This is the fastest gear shaft in a micro servo, up to 14,200 rpm and reversing. Put z = 0 at the top of its lower ring jewel. The upper jewel's underside is at z = 4.55. Both are 0.4 mm thick with 0.61 mm holes, and cups 0.85 mm wide facing the shaft. The motor's face is at z = −0.75; above the upper jewel there is room to z = 5.4.

An aluminium wheel, 1.2 mm bore and 1.2 mm wide, sits on the shaft from z = 1.05 and brings in 6.7 mN m. The shaft drives a 36-tooth wheel of module 0.14, 20 degrees, shifted inward 0.4 module, tip radius 2.604 mm, at a centre distance of 3.15 mm and between z = 0.15 and 0.8. At stall the lower jewel takes 11 N. The upper jewel is fitted blind. 20,000 a year.

The pair needs 45 teeth at module 0.14, so the shaft carries a nine-tooth pinion, from z = 0.1 to 1.05. Pinion and shaft are one metal injection moulding in 16MnCr5, case-hardened, with the pivots ground to 0.6 mm for 0.01 mm play.

The lower pivot is the weak section. Its 11 N acts 0.36 mm from the shoulder, which bends the pivot to about 185 MPa, safe for this steel.

Above the pinion the same teeth run on, cut down to 1.28 mm. Pressed into the wheel's 1.2 mm bore, they bite 0.04 mm a side like a knurl, so no key or glue is needed. The pinion's full teeth form the shoulder for the wheel.

A plain 1.0 mm neck leads to the upper pivot. Both pivots are pointed by 0.2 mm, so they find the cups when the case is closed blind. End play is 0.1 mm at each jewel.

The part in CadQuery (millimetres):

```python
"""First spindle. The top of the lower jewel, z = 0 in the brief, is at z = 17.15 here."""

import math
import cadquery as cq

BRACKET_ROOF_T = 0.75
CAN_L = 12.0
CAN_Z = 4.4
UPPER_JEWEL_Z = 21.7
END_PLAY = 0.1
LEAD_IN = 0.1


class Stage:
    def __init__(self, module, pinion, wheel, z, face, backlash):
        self.module, self.pinion, self.wheel = module, pinion, wheel
        self.z, self.face, self.backlash = z, face, backlash


STAGES = [Stage(0.14, 10, 28, 18.2, 1.2, 0.03), Stage(0.14, 9, 36, 17.3, 0.65, 0.025), Stage(0.18, 9, 26, 9.1, 1.4, 0.01), Stage(0.2, 9, 23, 10.75, 2.5, 0.008), Stage(0.3, 9, 24, 13.7, 3.0, 0.012)]
PRESSURE_ANGLE, SHIFT = 20, 0.4  # pinions shifted out, wheels in; the backlash comes off the wheels
PINION_ADDENDUM, TIP_ROOM, ROOT_ROUND = 0.9, 0.25, 0.55  # in modules: short enough for a tip land of 0.4, under the other gear's tips, least height of the round root
FIRST_PIVOT_D, FIRST_NECK_D, FIRST_PIVOT_L, PIVOT_POINT = 0.6, 1.0, 0.7, 0.2
FIRST_HUB_D, STUB_GRIP = 1.2, 0.08  # the light wheel is pressed on its pinion's stub teeth
CAN_TOP = CAN_Z + CAN_L
BRACKET_TOP = CAN_TOP + BRACKET_ROOF_T


def polar(origin, distance, angle):
    return origin[0] + distance * math.cos(math.radians(angle)), origin[1] + distance * math.sin(math.radians(angle))


def tip_r(stage, wheel):
    return stage.module * (stage.wheel / 2 + 1 - SHIFT if wheel else stage.pinion / 2 + PINION_ADDENDUM + SHIFT)


def centres(stage):
    return stage.module * (stage.pinion + stage.wheel) / 2


def level(z):
    return cq.Workplane("XY", origin=(0, 0, z))


def post(d, z0, z1):
    """An upright round boss."""
    return level(z0).circle(d / 2).extrude(z1 - z0)


def gear_teeth(stage, wheel, z):
    """Involute outline of a stage's wheel or pinion, with round roots and a tooth on +x."""
    m, count, shift, thinned = stage.module, *((stage.wheel, -SHIFT, stage.backlash) if wheel else (stage.pinion, SHIFT, 0))
    angle = math.radians(PRESSURE_ANGLE)
    base_r, top_r = m * count / 2 * math.cos(angle), tip_r(stage, wheel)
    root_r = centres(stage) - tip_r(stage, not wheel) - m * TIP_ROOM
    foot_r = max(base_r, root_r + m * ROOT_ROUND)
    flank = [foot_r + (top_r - foot_r) * f for f in (0, 0.05, 0.2, 0.45, 0.7, 1)]
    involute = lambda a: math.tan(a) - a
    half = lambda r: math.degrees((math.pi / 2 + 2 * shift * math.tan(angle) - thinned / m) / count + involute(angle) - involute(math.acos(min(base_r / r, 1))))
    at = lambda r, a: polar((0, 0), r, a)
    teeth = level(z).moveTo(*at(foot_r, -half(foot_r)))
    for k in range(count):
        mid, step = 360 * k / count, 360 / count
        rising = [at(r, mid - half(r)) for r in flank]
        falling = [at(r, mid + half(r)) for r in reversed(flank)]
        teeth = (
            teeth.spline(rising[1:], includeCurrent=True)
            .threePointArc(at(top_r, mid), falling[0])
            .spline(falling[1:], includeCurrent=True)
            .threePointArc(at(root_r, mid + step / 2), at(foot_r, mid + step - half(foot_r)))
        )
    return teeth.close()


def stub_teeth(stage, d, z0, z1):
    """A pinion's teeth cut down to d: they bite into the wheel like a knurl."""
    return gear_teeth(stage, False, z0).extrude(z1 - z0).intersect(post(d, z0, z1))


stock = 0.0

low, high, wheel = BRACKET_TOP + END_PLAY, UPPER_JEWEL_Z - END_PLAY, STAGES[0]
spindle = (
    gear_teeth(STAGES[1], False, low)
    .extrude(wheel.z - low)
    .union(stub_teeth(STAGES[1], FIRST_HUB_D + STUB_GRIP, wheel.z, wheel.z + wheel.face + LEAD_IN))
    .union(post(FIRST_NECK_D, wheel.z, high))
    .union(post(FIRST_PIVOT_D + 2 * stock, low - FIRST_PIVOT_L, high + FIRST_PIVOT_L))
)
# Pointed pivots find the jewels' mouths
spindle = spindle.faces("<Z or >Z").edges().chamfer(PIVOT_POINT + stock)

result = spindle
```
